In a micro servo's gear train, the third wheel receives 78 mN m when the output is jammed and hands it to the pinion fixed in its centre. Its driver has 9 teeth of module 0.3 at 20 degrees, shifted out by half a module, on an axis 6.3 mm away, and is toothed from 0.48 mm below this wheel's underside to 1.42 mm above; the pinion in its centre offers nine hardened tooth stubs, 2.825 mm across. The housing leaves 10.48 mm across the tips, and the next wheel turns 1.7 mm above the underside. It runs greased at up to 370 rpm, and 100,000 are needed a year.

Module and spacing give 2 × 6.3/0.3 - 9 = 33 teeth. Unshifted, they would measure 10.5 mm and foul the housing; shifted in by half a module they measure 10.2 mm.

The teeth carry 78/4.95 = 16 N. On a 1.3 mm face that is about 134 MPa, with a form factor of 0.3, which is close to the fatigue strength of brass. So the wheel is alloy steel, bought at 30 HRC: strong enough, and still soft enough to turn, ream and hob without later heat treatment to distort it. At 1.3 mm thick it stays 0.4 mm below the next wheel. The 2.8 mm bore is chamfered on top and presses over the harder stubs, 0.025 mm tight, so that they bite in like a knurl.

The part in CadQuery (millimetres):

```python
"""Wheel 3."""

import math
import cadquery as cq

MESHES = [(0.2, 8, 50), (0.3, 9, 33), (0.3, 9, 33), (0.3, 9, 33)]
PRESSURE_ANGLE, SHIFT, TIP_CUT = 20, 0.5, 0.1  # pinions are shifted out and their tips cut back, wheels are shifted in, in modules
BACKLASH = 0.005
WHEEL_BACKLASH = (0.03, 0.02, 0.02, BACKLASH)  # off each wheel's teeth: the fast meshes run free in the moulded case, the output's stays close
WHEELS = [dict(module=m, teeth=z, shift=-SHIFT, backlash=thinning) for (m, _, z), thinning in zip(MESHES, WHEEL_BACKLASH)]
SEAT_D = 2.8
WHEEL_CHAMFER = 0.1
WHEEL_T = {1: 0.6, 2: 0.8, 3: 1.3}


def tip_diameter(module, teeth, shift, **_):
    return module * (teeth + 2 + 2 * shift - 2 * TIP_CUT * (shift > 0))


def toothed(module, teeth, shift, backlash):
    """The outline of involute teeth, one of them on +x."""
    alpha = math.radians(PRESSURE_ANGLE)
    base, root = module * teeth / 2 * math.cos(alpha), module * (teeth / 2 - 1.25 + shift)
    top, start = tip_diameter(module, teeth, shift) / 2, max(base, root)
    thickness = module * (math.pi / 2 + 2 * shift * math.tan(alpha)) - backlash
    involute = lambda a: math.tan(a) - a
    half = lambda r: thickness / (module * teeth) + involute(alpha) - involute(math.acos(min(base / r, 1)))
    polar = lambda r, a: (r * math.cos(a), r * math.sin(a))
    radii, pitch = [start + (top - start) * f for f in (0, 0.1, 0.3, 0.6, 1)], math.tau / teeth
    outline = cq.Workplane("XY").moveTo(*polar(root, -half(start)))
    for middle in (k * pitch for k in range(teeth)):
        rising = [polar(r, middle - half(r)) for r in radii]
        falling = [polar(r, middle + half(r)) for r in reversed(radii)]
        if start > root:
            outline = outline.lineTo(*rising[0])
        outline = (
            outline.spline(rising[1:], includeCurrent=True)
            .threePointArc(polar(top, middle), falling[0])
            .spline(falling[1:], includeCurrent=True)
        )
        if start > root:
            outline = outline.lineTo(*polar(root, middle + half(start)))
        outline = outline.threePointArc(polar(root, middle + pitch / 2), polar(root, middle + pitch - half(start)))
    return outline.close()


n = 3

result = (
    toothed(**WHEELS[n - 1])
    .extrude(WHEEL_T[n])
    .faces(">Z")
    .workplane(origin=(0, 0, WHEEL_T[n]))
    .cskHole(SEAT_D, SEAT_D + 2 * WHEEL_CHAMFER, 90)
)
```
